The ball nut of a palletizing robot's lift drive pushes a vertical steel carriage plate through this part. Taking the screw's axis as datum, the plate's face is 71 mm away. The nut has a 50 mm body, and its 80 mm flange rests on the part's upper face with six M8 screws on a 65 mm circle, at 0, 45, 135, 180, 225 and 315 degrees from the direction of the plate. The arm's weight pushes the carriage upward, against the flange, with 9.5 kN in steady work and 16 kN at the drive's peak. There is one in each robot, so 100 a year are needed.

The load acts 71 mm from the plate, so the joint there sees 16 x 71 = 1,140 N m at the peak. A block 88 mm wide and 40 mm high has 88 x 40² / 6 = 23,500 mm³, which gives 48 MPa. In S235 that is comfortable, and a welded block needs no ribs.

It is flame-cut from 40 mm plate and welded on. The bore and threads follow after welding, because the nut must stand square to the screw and welding would pull a finished bore out of line. The bore is 50.1 mm with a small lead-in. What sets the nut square, though, is the face under its flange, and left as rolled, that face would lie as the weld leaves it. So 1 mm is milled off it, from the free end to 45 mm past the screw's axis, in one clamping with the bore. The cut ends 5 mm beyond the flange and leaves 39 mm of steel under it. The joint at the plate keeps its 40 mm.

The arm's weight presses the block's face against the flange, so the six M8 screws only keep the nut from turning and take reversals. Threads 16 mm deep are ample for that. The free end leaves 7.5 mm of steel outside the threads, and its two corners are rounded to 20 mm.

The part in OpenSCAD (millimetres):

```openscad
// Lift nut bracket, drawn upside down: Z is the screw's axis and points down in the robot, the milled seat of the nut's flange lies on z = 0, and the carriage plate is toward +X.

$fn = 96;
eps = 0.01;

function polar(r, degrees) = [r * cos(degrees), r * sin(degrees)];

PITCH = 1.25;  // ISO coarse thread, M8
LEAD_IN = 0.8;
SKIM = 1;  // what is milled off a rolled or cut face
LIFT_PLATE_X = 351;
NUT_D = 50;
NUT_SCREWS = [for (a = [0, 45, 135, 180, 225, 315]) polar(32.5, a)];
NUT_BRACKET_T = 40;
NUT_BRACKET_R = 44;
NUT_SEAT_END = 45;  // of the milled seat, from the screw's axis toward the plate
LIFT_SCREW_X = 280;
CORNER_R = 20;

toward = LIFT_PLATE_X - LIFT_SCREW_X;
r = NUT_BRACKET_R;

module outline() {
    hull() {
        for (y = [-1, 1])
            translate([-r + CORNER_R, y * (r - CORNER_R)])
                circle(CORNER_R);
        translate([0, -r])
            square([toward, 2 * r]);
    }
}

// A hole up from z = 0.
module hole(d, depth) {
    translate([0, 0, -eps])
        cylinder(d = d, h = depth + eps);
}

// Blind threads, drilled three pitches deeper.
module tapped(points, d, depth) {
    for (p = points)
        translate(p) {
            hole(d, depth);
            hole(d - PITCH, depth + 3 * PITCH);
        }
}

// A 90 degree mouth on a hole: a lead-in or a countersink.
module flared(d, mouth) {
    translate([0, 0, -eps])
        cylinder(r1 = mouth / 2 + eps, r2 = d / 2, h = (mouth - d) / 2 + eps);
}

// A bored or reamed hole with its lead-in.
module seat(d, depth) {
    hole(d, depth);
    flared(d, d + 2 * LEAD_IN);
}

difference() {
    translate([0, 0, -SKIM])
        linear_extrude(NUT_BRACKET_T)
            outline();

    // the flange's seat, milled after welding in one clamping with the bore
    translate([NUT_SEAT_END - 4 * r, -2 * r, -SKIM - eps])
        cube([4 * r, 4 * r, SKIM + eps]);

    seat(NUT_D + 0.1, NUT_BRACKET_T);
    tapped(NUT_SCREWS, 8, 16);
}
```
